We need the right half of a desktop arm's forearm, 300 a year. Datum: elbow axis at x = z = 0, seam with the left half at y = 0, right is +y, x toward the wrist.

At the elbow it rides in a 17 x 26 x 5 ball bearing at y 29.5 to 34.5, pressed into the upper arm's cheek, whose outer face is y = 34.5. Folded, the upper arm lies below z = 30. The wrist module, 57 across, hangs on the left half at x 213.5, z 64.

The left half has M3 threads at (x, z) 52,56; 84,72; 118,56; 149,72, 4 mm dowels at 52,72 and 149,56, and sends an M4 screw across at 177.5,64. A 5 mm lead enters from behind at z 64, through a window 9 high shared by both halves, and leaves to the right near x 164, where a clip needs an M3 at 168.5,61.5. A bush in the window straddles a wall 4 thick, and the lead's plug, 13.6 x 5, has to pass the way out. A cap 37.5 across and 1 thick is stuck into this half's own outer face, on the elbow axis.

Loads at the elbow: 27 N m bending, and 27 N m sideways, the base drive's peak, when the upper arm stands upright.

The half has to close a stiff box, carry one side of the elbow and let a lead through. I mill it from 6061-T6 and anodise it. Being open at the seam, it can be hollowed with an ordinary cutter, and 3.5 mm pocket corners suit that cutter.

The beam lies between z = 49 and 79, above the folded upper arm, and ends at x = 183, short of the wrist module. Its pocket is 13 deep, which leaves 3 mm outside and 2 mm above and below. The 3.5 mm chamfers along the outer edges thin the wall there to 1.06 mm. A deeper pocket lightens the crank above the elbow.

The elbow journal is part of the cheek: 16.99 across and 5 long. Its shoulder stays 0.3 off the bearing, so the inner ring floats and takes up the tolerance on the fork's width. The dowel holes are 0.05 loose, so the half slides on over its pressed dowels. Four M3 heads sink to 8 mm from the seam, and the M4 thread sits at the wrist end. The lead leaves by a slot 16 x 7.

The part in build123d (millimetres):

```python
"""Forearm right."""

import math
from collections import namedtuple
from dataclasses import dataclass, replace
from functools import cache
from build123d import *

FORE_LENGTH, FORE_CRANK = 213.5, 64
Thread = namedtuple("Thread", "pitch core clear bore head socket")  # ISO metric coarse, ISO 4762 heads
METRIC = {
    1.6: Thread(0.35, 1.25, 1.8, 3.4, 3, 1.5),
    2: Thread(0.4, 1.6, 2.4, 4.2, 3.8, 1.5),
    2.5: Thread(0.45, 2.05, 2.9, 5, 4.5, 2),
    3: Thread(0.5, 2.5, 3.4, 6, 5.5, 2.5),
    4: Thread(0.7, 3.3, 4.5, 8, 7, 3),
    5: Thread(0.8, 4.2, 5.5, 10, 8.5, 4),
    6: Thread(1, 5, 6.6, 11, 10, 5),
}
LEAD = 0.5  # lead-in on bores and spigots
SLIP = 0.05
CORNER = 3.5  # inside corners of milled pockets
LINK_PIN = 4
PIN_SEAT = 4


@dataclass(frozen=True)
class Module:
    """A planetary joint module. Its mounting face is z = 0, and the output looks along +z."""

    size: str  # of its motor and plug plate
    front: str  # of its front ring, output flange, output bearing, lead guide and rear cover
    case: str
    stages: tuple  # ratio and face width of each, from the output
    peak: float  # N m at the output, held to this by the drive's current limit
    d: float
    ring: float  # length of the front ring
    notch: float  # depth of its screw notches
    spigot: float
    head: float  # of the output flange
    bearing: tuple  # at the output: bore, outside, width
    lip: float  # from the face to that bearing
    shoulder: float  # that its inner ring lies between
    z_scale: float  # the back of the output encoder's ring
    pin: float  # the carrier's six drive pins; they slip into the output flange, and are bonded there
    pin_pcd: float
    gear_d: float
    gear: float  # length of the reducer
    stator_d: float
    stator: float  # over the end turns
    teeth: int
    poles: int
    holes: int
    phase: float  # angle of the first mounting hole
    key: float  # angle of the keyway, which also takes the leads
    screw: float  # on the case and the output
    mount_pcd: float
    output_pcd: float
    grip: float  # of the output screws
    ring_screw: float
    ring_pcd: float
    edge: float  # chamfer round the face

    name = property(lambda m: f"{m.ratio}:1" + " base" * (m is BASE))
    ratio = property(lambda m: round(math.prod(ratio for ratio, _ in m.stages)))
    pitch_d = property(lambda m: m.gear_d - 5)  # of the ring gear
    stack = property(lambda m: m.stator - 2 * END_TURNS)
    motor = property(lambda m: AIR_GAP_SHEAR * math.pi / 2 * m.stator_d**2 * m.stack / 1000)  # N m, for any length of time
    rated = property(lambda m: math.floor(min(m.motor * m.ratio * EFFICIENCY[len(m.stages)], m.flanks)))
    lip_bore = property(lambda m: m.head + 3)
    scale = property(lambda m: "small" if m.head == WRIST.head else "large")  # its encoder ring
    rotor_d = property(lambda m: m.stator_d + 2 * (AIR_GAP + MAGNET_WALL + YOKE_WALL))
    motor_bore = property(lambda m: m.rotor_d + 1)
    cover_pcd = property(lambda m: (m.motor_bore + m.d) / 2)
    key_to = property(lambda m: m.d / 2 - 1.7)
    z_gear = property(lambda m: -m.lip - m.bearing[2])
    z_hub = property(lambda m: m.z_gear + (-SHIM if m is BASE else HUB_SHIM[2]))  # the output flange's back
    z_carrier = property(lambda m: min(m.z_hub, m.z_gear))
    z_screw = property(lambda m: m.z_gear + PIN_SEAT + CENTRE_GRIP)
    z_seat = property(lambda m: m.z_gear - m.gear - SEAT_DISC)
    z_rotor = property(lambda m: m.z_seat - SEAT_STEP - m.stator)
    z_seam = property(lambda m: m.z_rotor - 3.5)
    length = property(lambda m: COVER_LENGTH - m.z_seam)

    @property
    def flanks(self):
        """N m that the sun of the output stage endures, against three planets."""
        ratio, face = self.stages[0]
        sun = self.pitch_d / (ratio - 1)
        planet = (self.pitch_d - sun) / 2
        force = (FLANK_PRESSURE / ZONE_FACTOR) ** 2 * face * sun * planet / (planet + sun)
        return 3 * force * (sun + planet) / 1000


AIR_GAP_SHEAR, END_TURNS = 0.0138, 1.5  # N/mm2; the coils' height beyond the iron
EFFICIENCY = {1: 0.94, 2: 0.72}  # by the number of stages
FLANK_PRESSURE, ZONE_FACTOR = 1500, 474  # ISO 6336, case-hardened steel at 20 degrees
RELIEF = 0.3  # how far what must not bear on a ring stands off
SHIM = 0.2  # DIN 988, picked from 0.1 to 0.5 so that the ring gear backs the pressed output bearing
CENTRE_GRIP = 6.2
HUB_SHIM = (10, 16, 0.3)  # DIN 988, picked so that the carrier's rim nips the bearing's inner ring by 0.02
SEAT_DISC = 2
SEAT_STEP = 1.5
AIR_GAP, MAGNET_WALL, YOKE_WALL = 0.3, 1.5, 1
COVER_LENGTH = 11
WRIST = Module("small", "small", "short", stages=((10, 4),), peak=7, d=57, ring=7, notch=3, spigot=41, head=34, bearing=(30, 41, 5), lip=6, shoulder=32, z_scale=-4,
               pin=3, pin_pcd=20, gear_d=45, gear=7, stator_d=43, stator=11, teeth=24, poles=28, holes=6, phase=90, key=195, screw=3, mount_pcd=50, output_pcd=27, grip=7,
               ring_screw=2.5, ring_pcd=51, edge=0.3)
STRONG = replace(WRIST, case="long", stages=((5, 6.5), (8, 2)), peak=27, gear=14)
ELBOW = replace(STRONG, stages=((8, 6.5), (10, 2)))
BASE = replace(STRONG, front="base", case="base", stages=((5, 5.5), (8, 2)), d=64, ring=18, notch=4, spigot=44, head=38, bearing=(30, 55, 10), shoulder=37,
               pin=5, pin_pcd=21, mount_pcd=51.5, output_pcd=32, ring_pcd=59.5)
CAP_D = 38
CAP_THICK = 1
UPPER_CHEEK = (ELBOW.length / 2, 34.5)
LEAD_SLOT = 9
ROOT_WALL = 4
IDLER_BEARING = (17, 26, 5)  # 6803
JOURNAL = IDLER_BEARING[0] - 0.01  # g6: the inner ring floats on it, and takes up the tolerance on a fork's width
HUB_SHOULDER = 19.5
FORE_CHEEK, FORE_R = (35.5, 44.5), 30
BEAM_HALF, BEAM_Z, BEAM_CHAMFER, BEAM_END = 16, (FORE_CRANK - 15, FORE_CRANK + 15), 3.5, 183
FACET_Z, FACET_Y, FORE_BACK, CHEEK_HOLE = 55, 35, 21, (3, 47)
PAD_X = 167.5
FORE_SCREWS = [(52, 56), (84, 72), (118, 56), (149, 72)]
FORE_PINS = [(52, 72), (149, 56)]
FORE_GRIP, FORE_WALL, FORE_HOLLOW, CRANK_HOLLOW = 8, 2, 13, 29.5
TIP_SCREW = (FORE_LENGTH - 36, FORE_CRANK)
LEAD_EXIT = (164, FORE_CRANK + 5, 16)  # the slot in the right half: its middle and its length
FORE_CLIP = (FORE_LENGTH - 45, FORE_CRANK - 2.5)


def left(y):
    """The plane y to the left of the middle, looking left; it is drawn in x and z."""
    return Plane.XZ.offset(y)


def right(y):
    """The plane y to the right of the middle, looking right; it is drawn in x and -z."""
    return Plane((0, y, 0), x_dir=(1, 0, 0), z_dir=(0, 1, 0))


Round = namedtuple("Round", "x y r")
UP, DOWN = (Align.CENTER, Align.CENTER, Align.MIN), (Align.CENTER, Align.CENTER, Align.MAX)
CENTRE = [(0, 0)]


def flipped(points):
    """Points in x and z, for a plane that looks right."""
    return [(x, -z) for x, z in points]


def outline(*nodes):
    """A face through corners (x, y) or (x, y, radius), drawn anticlockwise round any Round among them."""
    radii = [n.r if isinstance(n, Round) else 0 for n in nodes]
    centres = [Vector(n[0], n[1]) for n in nodes]
    lines = []
    for k, (a, ra) in enumerate(zip(centres, radii)):
        b, rb = centres[(k + 1) % len(nodes)], radii[(k + 1) % len(nodes)]
        out = (b - a).normalized().rotate(Axis.Z, -math.degrees(math.acos((ra - rb) / (b - a).length)))
        lines.append(Edge.make_line(a + out * ra, b + out * rb))
    arcs = [Edge.make_tangent_arc(lines[k - 1] @ 1, lines[k - 1] % 1, lines[k] @ 0) for k, r in enumerate(radii) if r]
    face = Face(Wire(lines + arcs))
    for node, centre, r in zip(nodes, centres, radii):
        if len(node) == 3 and not r:
            face = face.fillet_2d(node[2], [face.vertices().sort_by_distance(centre)[0]])
    return face


def prism(plane, face, depth, mode=Mode.ADD):
    """Extrudes a face that is drawn on the plane, along the plane's normal."""
    return extrude(plane * face, amount=abs(depth), dir=plane.z_dir * math.copysign(1, depth), mode=mode)


def boss(plane, points, d, height):
    with Locations(plane), Locations(*points):
        Cylinder(d / 2, height, align=UP)


def drill(plane, points, d, depth):
    with Locations(plane), Locations(*points):
        Cylinder(d / 2, depth, align=DOWN, mode=Mode.SUBTRACT)


def tap(plane, points, d, depth):
    """A blind tapped hole, drilled two pitches deeper than its thread."""
    drill(plane, points, d, depth)
    drill(plane, points, METRIC[d].core, depth + 2 * METRIC[d].pitch)


def pin_hole(plane, points, d, depth):
    """A blind reamed hole, drilled a millimetre deeper."""
    drill(plane, points, d, depth)
    drill(plane, points, round(d) - 0.2, depth + 1)


def counterbore(seat, points, d, grip, above):
    """Holes for screws whose heads bear on the plane seat."""
    drill(seat, points, METRIC[d].clear, grip)
    drill(seat.offset(above), points, METRIC[d].bore, above)


def hollow(x0, x1, middle, half, bosses=(), boss_d=0):
    """A pocket along a link, with bosses standing in from its walls."""
    with BuildSketch() as pocket:
        with Locations(((x0 + x1) / 2, middle)):
            Rectangle(x1 - x0, 2 * half)
        for x, z in bosses:
            with Locations((x, z + math.copysign(5, z - middle))):
                SlotCenterToCenter(10, boss_d, rotation=90, mode=Mode.SUBTRACT)
        fillet([v for v in pocket.vertices() if abs(abs(v.Y - middle) - half) < 0.01], CORNER)
    return pocket.face()


def facet(way, stations):
    """Cuts a wide chamfer along a left half's upper (way = 1) or lower edge, through stations (x, y, z, size)."""
    sections = []
    for x, y, z, size in stations:
        corners = [(y + size + 8, z + 8 * way), (y - 8, z - (size + 8) * way), (y - 8, z + 8 * way)]
        sections.append(Plane.YZ.offset(x) * outline(*corners))
    loft(sections, ruled=True, mode=Mode.SUBTRACT)


def on_back(z, inset):
    """The point at the height z that lies inset under the forearm's sloping back."""
    normal = math.atan2(BEAM_Z[1], FORE_BACK) + math.acos(FORE_R / math.hypot(FORE_BACK, BEAM_Z[1]))
    return (FORE_R - inset - z * math.sin(normal)) / math.cos(normal), z


@cache
def fore_half():
    """The left half of the forearm, hollow, before its seats and holes."""
    (under, top), (inner, outer) = BEAM_Z, FORE_CHEEK
    start, below = -FORE_R - 5, Plane.XY.offset(-FORE_R - 5)
    side = outline(Round(0, 0, FORE_R), (FORE_R, under, 9), (BEAM_END, under), (BEAM_END, top), (FORE_BACK, top, 12))
    skin = outline((start, 1), (start, -outer), (FORE_R + 0.5, -outer), (FORE_R + 0.5 + outer - BEAM_HALF, -BEAM_HALF, 18), (BEAM_END + 1, -BEAM_HALF), (BEAM_END + 1, 1))
    fork = outline((start, start), (FORE_R + 12, start), (FORE_R + 12, under), (start, under))
    with BuildPart() as half:
        prism(Plane.XZ, side, outer)
        prism(below, skin, 150, Mode.INTERSECT)
        prism(Plane.YZ.offset(start), outline((-outer, FACET_Z), (-FACET_Y, top), (-FACET_Y, top + 1), (-outer - 1, top + 1), (-outer - 1, FACET_Z)), 100, Mode.SUBTRACT)
        prism(Plane.XZ, fork, inner, Mode.SUBTRACT)
        for s, z in zip((-1, 1), BEAM_Z):
            facet(s, [(x, -BEAM_HALF, z, size) for x, size in ((74, -0.5), (84, BEAM_CHAMFER), (PAD_X - 22.5, BEAM_CHAMFER), (PAD_X - 10.5, -0.5))])
        height = (top - under) / 2 - FORE_WALL
        prism(Plane.XZ, hollow(FORE_BACK + 3, PAD_X - 4.5, FORE_CRANK, height, FORE_SCREWS + FORE_PINS, 9), FORE_HOLLOW, Mode.SUBTRACT)
        crank = [on_back(under + 3, ROOT_WALL), (FORE_R + 12, under + 3), (FORE_R + 12, top - 3), on_back(top - 3, ROOT_WALL)]
        prism(Plane.XZ, outline(*[(*corner, CORNER) for corner in crank]), CRANK_HOLLOW, Mode.SUBTRACT)
        with BuildSketch(Plane.XZ), Locations((FORE_BACK - 4, FORE_CRANK)):  # the lead's way in
            SlotOverall(36, LEAD_SLOT)
        extrude(amount=LEAD_SLOT / 2, mode=Mode.SUBTRACT)
        drill(left(outer), [CHEEK_HOLE], 2.5, 2)
    return half.part


@cache
def make_forearm_right():
    inner, outer = FORE_CHEEK
    shoulder = left(-UPPER_CHEEK[1] - RELIEF)
    with BuildPart() as arm:
        add(mirror(fore_half(), Plane.XZ, mode=Mode.PRIVATE))
        boss(left(-inner), CENTRE, HUB_SHOULDER, inner - UPPER_CHEEK[1] - RELIEF)
        boss(shoulder, CENTRE, JOURNAL, IDLER_BEARING[2])
        chamfer(arm.edges().filter_by(GeomType.CIRCLE).filter_by(lambda e: abs(e.radius - JOURNAL / 2) < 0.01).sort_by(Axis.Y)[0], LEAD)
        drill(right(outer), CENTRE, CAP_D, CAP_THICK)
        counterbore(right(FORE_GRIP), flipped(FORE_SCREWS), 3, FORE_GRIP, outer)
        pin_hole(Plane.XZ, FORE_PINS, LINK_PIN + SLIP, 7)
        tap(Plane.XZ, [TIP_SCREW], 4, 11.5)
        with BuildSketch(Plane.XZ), Locations(LEAD_EXIT[:2]):
            SlotOverall(LEAD_EXIT[2], LEAD_SLOT - 2)
        extrude(amount=-BEAM_HALF, mode=Mode.SUBTRACT)
        tap(right(BEAM_HALF), flipped([FORE_CLIP]), 3, 5.5)
    return arm.part


result = make_forearm_right()
```
